A safety scanner at the rear of a truck must be aimed to a fraction of a degree and then stay put on rough floors. The part wanted holds the scanner, which weighs 0.5 kg and has two M4 threads in its back, 20 mm each side of centre, with its cable leaving between them. It hangs between two bracket ears 90 mm apart and 3 mm thick. Taking heights from the scanner's underside, the M4 threads and the cable are at 20 mm; each ear has a round hole for M5 at 54 mm and a slot for M5 at 12 mm. An M5 adjusting screw pushes on the part from behind, at 9 mm height and 30 mm off centre. The run is 100 a year.

The part has to swing about the two upper screws, be pushed by the adjusting screw, and then be clamped by all four. That calls for a stiff block with threads in its ends, not another bent sheet.

It's a piece of 15 mm flat bar in S235, 90 mm long to fit between the ears and 65 mm high. The M5 holes are tapped 12 mm deep into both ends, in the middle of the thickness, with 5 mm of metal on each side.

The adjusting screw acts 45 mm below the pivots. One turn moves it 0.8 mm and tilts the scanner by 0.8 / 45 = 1°, fine enough to set by hand.

Two 4.5 mm holes let the scanner's screws through from behind. The 18 mm hole between them passes the cable and leaves almost 9 mm of metal to each screw hole.

The model, in CadQuery:

```python
"""Scanner cradle. The pitch screw tilts it one degree a turn about its upper screws; all four then clamp it.
The origin is the truck's, on the floor: the scanner's underside is at z = 144 and its back at y = 1658."""

import cadquery as cq

REAR_Y = 1690
SCANNER_Y = REAR_Y + 4
SCANNER_Z = 144
SCANNER_W = 72
SCANNER_BASE_H = 40
SCANNER_BACK = SCANNER_Y - SCANNER_W / 2
SCANNER_TAPS = [(x, SCANNER_BASE_H / 2) for x in (-20, 20)]
CRADLE_W = 90
CRADLE_T = 15
CRADLE_H = 65
CRADLE_Y = SCANNER_BACK - CRADLE_T / 2
CRADLE_PIVOT = (CRADLE_Y, SCANNER_Z + 54)
CRADLE_CLAMP = (CRADLE_Y, SCANNER_Z + 12)
SCANNER_LEAD = (0, SCANNER_Z + SCANNER_BASE_H / 2)
PITCH = {3: 0.5, 4: 0.7, 5: 0.8, 6: 1, 8: 1.25, 10: 1.5, 12: 1.75, 16: 2}
CLEAR = {3: 3.4, 4: 4.5, 5: 5.5, 6: 6.6, 8: 9, 10: 11, 12: 13.5, 16: 17.5}
SIDES = (1, -1)


def side(x=0):
    """Workplane with axes y, z; it extrudes toward +x."""
    return cq.Workplane("YZ", origin=(x, 0, 0))


def front(y=0):
    """Workplane with axes x, z; it extrudes toward -y."""
    return cq.Workplane("XZ", origin=(0, y, 0))


def around(centre, spots):
    return [(centre[0] + u, centre[1] + v) for u, v in spots]


def blind_taps(body, plane, spots, m, depth):
    """Blind tapped holes, drilled three pitches past the thread."""
    drill = round(m - PITCH[m] + 0.01, 1)
    drill_depth = depth + 3 * PITCH[m] * (1 if depth > 0 else -1)
    return (
        body.copyWorkplane(plane)
        .pushPoints(spots)
        .circle(m / 2)
        .cutBlind(depth)
        .pushPoints(spots)
        .circle(drill / 2)
        .cutBlind(drill_depth)
    )


cradle = (
    front(SCANNER_BACK)
    .moveTo(0, SCANNER_Z + CRADLE_H / 2)
    .rect(CRADLE_W, CRADLE_H)
    .extrude(CRADLE_T)
    .pushPoints(around((0, SCANNER_Z), SCANNER_TAPS))
    .circle(CLEAR[4] / 2)
    .cutBlind(CRADLE_T)
    .pushPoints([SCANNER_LEAD])
    .circle(18 / 2)
    .cutBlind(CRADLE_T)
)
for s in SIDES:
    cradle = blind_taps(cradle, side(s * CRADLE_W / 2), [CRADLE_PIVOT, CRADLE_CLAMP], 5, -s * 12)

result = cradle
```
